A robot's hub-motor wheel is held by its fixed axle in a slotted aluminium block. This part closes the slot from below; taking it off frees the wheel.

- Axle: 16 mm with flats 13 apart. The lower flat, 9.3 mm wide, faces this part over 27 of the block's 30 mm width.
- Block: four M5 threads at 16 mm along the axle by 27 mm across it, in a recess 42 mm wide. Its land lies 0.3 mm above the axle's flat.
- Stay within 8.5 mm below the flat; screw heads may stand lower.
- Load: motor torque of 9 N m, turning either way, and 270 N at the wheel, 29 mm beyond the block; together about 1.3 kN on this part.
- It must not loosen as the torque reverses. 2,000 a year; damp from mopping.

Only a flat face is needed, so this is a rectangle laser-cut from 8 mm steel plate, 30 × 40 mm, with four drilled 5.5 mm holes. It is zinc plated against damp. Corners of 3 mm keep it friendly to the hand, and 1 mm stays free at each end of the recess.

The plate must press harder than the load can pry. With 2 kN from each screw it holds the flat with 8 kN, six times the 1.3 kN. That preload, and not the working load, sets the thickness. The plate bridges 27 mm between the screw rows, so its middle bends with 4 kN × 11.2 mm = 45 N m. At 30 × 8 mm that is 140 MPa, against a yield of 235. At 6 mm it would be 249 MPa, and the plate would bend for good.

So the screws are tightened to 0.2 × 5 mm × 2 kN = 2 N m, on top of the drag of the nylon patch that locks their threads. The 5.5 N m usual for a steel M5 would pull 5.5 kN from each, and bend even the 8 mm plate at 385 MPa.

It never touches the land: the 0.3 mm gap stays open, so all the screw force goes into the axle.

CAD program (CadQuery, mm):

```python
"""Axle clamp."""

import cadquery as cq

SIDES = (1, -1)


def four(x, y):
    return [(i * x, j * y) for j in (-1, 1) for i in SIDES]


CLEAR = {3: 3.4, 4: 4.5, 5: 5.5, 6: 6.6, 8: 8.4, 10: 10.5}  # ISO 273 clearance holes
CARRIER_W = 30
CLAMP_L = 40
CLAMP_T = 8
CLAMP_SCREWS = four(8, 13.5)

result = (
    cq.Workplane("XY")
    .rect(CARRIER_W, CLAMP_L)
    .extrude(CLAMP_T)
    .edges("|Z")
    .fillet(3)
    .faces(">Z")
    .workplane(origin=(0, 0, CLAMP_T))
    .pushPoints(CLAMP_SCREWS)
    .hole(CLEAR[5])
)
```
